Design the tyre for the rear wheels of a beach wheelchair that must float on loose sand, with no more than 25 kPa on the ground. Use the axle and the wheel's middle plane as datums.

The axle stands 155 mm above the ground. The hub's barrel is 102.8 mm across at the middle and widens by 1° toward each side. Its flanges are 124 across, with inner faces 69 mm from the middle plane and a 6 mm radius in the corner where they meet the barrel. When the chair folds, a screw head comes within 89 mm of that plane on the inboard side. The valve is a push-in type for an 11.5 mm hole. It stands 12 mm tall and must not stick out where it can catch.

Tipped back, each wheel carries 570 N. Sun and hot sand are normal. Two a chair, 4,000 a year.

Low ground pressure means low air pressure, so I set 20 kPa at most. Then 570 N needs 285 cm² of ground. With its round crown and shoulders, a tyre 310 across and 164 wide gives that with an oval patch about 211 long and 161 wide, flattening by 42 mm of the 93 it has outside the flanges. At 82 each side of the middle it also clears the screw head.

It is a closed chamber in soft PVC, rotationally moulded in one piece. The wall is 2 mm, and the air stretches it with at most 0.020 x 155 / 2 = 1.6 MPa. It will still swell somewhat, more on hot sand. Filled to 20 kPa at 20 °C, it could also reach about 32 kPa at 50 °C, over the 25 allowed, so the 20 must be set on the beach, and set again as the tyre warms or cools. Set only at 50 °C, it would drop to about 9 kPa at 20 °C, and the tyre would sag much deeper.

The bore is 104 mm at the middle and 106.4 at the hub's flanges, which leaves 8.8 mm of tyre behind each flange to be clamped. A pocket 14 deep in the sidewall keeps the valve's tip 2 mm below the widest point. Its hole is drilled after moulding.

The model, in FreeCAD:

```python
"""Rear tyre."""

from math import asin, cos, radians, sin, sqrt, tan

import FreeCAD as App
import Part
from FreeCAD import Vector

DRAFT = 1
B6001 = (12, 17.1, 28, 8)
REAR = dict(r=155, width=164, crown=125, shoulder=43, hub=62, tower=35, bolts=24, valve=92, half=72, dish=24, well=16, rim=6, ribs=6, bearing=B6001)
SEAM = 0.3  # the mould's line round each crown
TYRE_WALL = 2
BEAD = 10
BEAD_R = 6
VALVE_POCKET, VALVE_DEEP, VALVE_HOLE = 21, 14, 11.5  # the standard rim hole for a valve
HUB_WALL = 3


def valve_seat(w):
    return Vector(w["valve"], 0, w["width"] / 2 - VALVE_DEEP)


def tyre_body(w, inset=0):
    """The tyre's outside or, with an inset, its air room."""
    high, seat, bore = w["width"] / 2 - w["shoulder"], w["half"] - HUB_WALL - inset, w["hub"] - BEAD + inset
    centre = w["r"] - SEAM - w["crown"]  # of the crown's arc
    reach = centre + sqrt((w["crown"] - w["shoulder"]) ** 2 - high ** 2)  # (reach, high) is the shoulder's centre
    turn, shoulder = asin(high / (w["crown"] - w["shoulder"])), w["shoulder"] - inset
    crown = w["crown"] - inset
    wall_x = reach - sqrt(shoulder ** 2 - (seat - high) ** 2)
    bead_x = bore + seat * tan(radians(DRAFT))

    def on_crown(angle):
        return Vector(centre + crown * cos(angle), 0, crown * sin(angle))

    if inset:
        tread = [Part.Arc(on_crown(-turn), on_crown(0), on_crown(turn)).toShape()]
    else:
        # the seam's flanks fall 1 in 2 from its tip at r and end on the crown
        tip = crown + SEAM
        foot = asin((tip - sqrt(5 * crown ** 2 - 4 * tip ** 2)) / 2.5 / crown)
        middle = (turn + foot) / 2
        tread = [
            Part.Arc(on_crown(-turn), on_crown(-middle), on_crown(-foot)).toShape(),
            *Part.makePolygon([on_crown(-foot), Vector(w["r"], 0, 0), on_crown(foot)]).Edges,
            Part.Arc(on_crown(foot), on_crown(middle), on_crown(turn)).toShape(),
        ]
    inner = Part.makePolygon([
        Vector(wall_x, 0, seat),
        Vector(bead_x, 0, seat),
        Vector(bore, 0, 0),
        Vector(bead_x, 0, -seat),
        Vector(wall_x, 0, -seat),
    ])
    outline = Part.Wire([
        *tread,
        Part.Arc(on_crown(turn), Vector(reach, 0, high + shoulder), Vector(wall_x, 0, seat)).toShape(),
        *inner.Edges,
        Part.Arc(Vector(wall_x, 0, -seat), Vector(reach, 0, -high - shoulder), on_crown(-turn)).toShape(),
    ])
    body = Part.Face(outline).revolve(Vector(0, 0, 0), Vector(0, 0, 1), 360)
    beads = [e for e in body.Edges if isinstance(e.Curve, Part.Circle) and abs(e.Curve.Radius - bead_x) < 1e-5]
    body = body.makeFillet(BEAD_R - inset, beads)

    pocket = Part.makeCone(
        VALVE_POCKET / 2 + inset,
        VALVE_POCKET / 2 + inset + 4,
        2 * VALVE_DEEP,
        valve_seat(w) - Vector(0, 0, inset),
    )
    floor_edge = min(pocket.Edges, key=lambda e: e.CenterOfMass.z)
    return body.cut(pocket.makeFillet(3 + inset, [floor_edge]))


w = REAR

valve_hole = Part.makeCylinder(VALVE_HOLE / 2, 2 * TYRE_WALL, valve_seat(w) - Vector(0, 0, 2 * TYRE_WALL))

result = tyre_body(w).cut(tyre_body(w, TYRE_WALL)).cut(valve_hole)
Part.show(result)
```
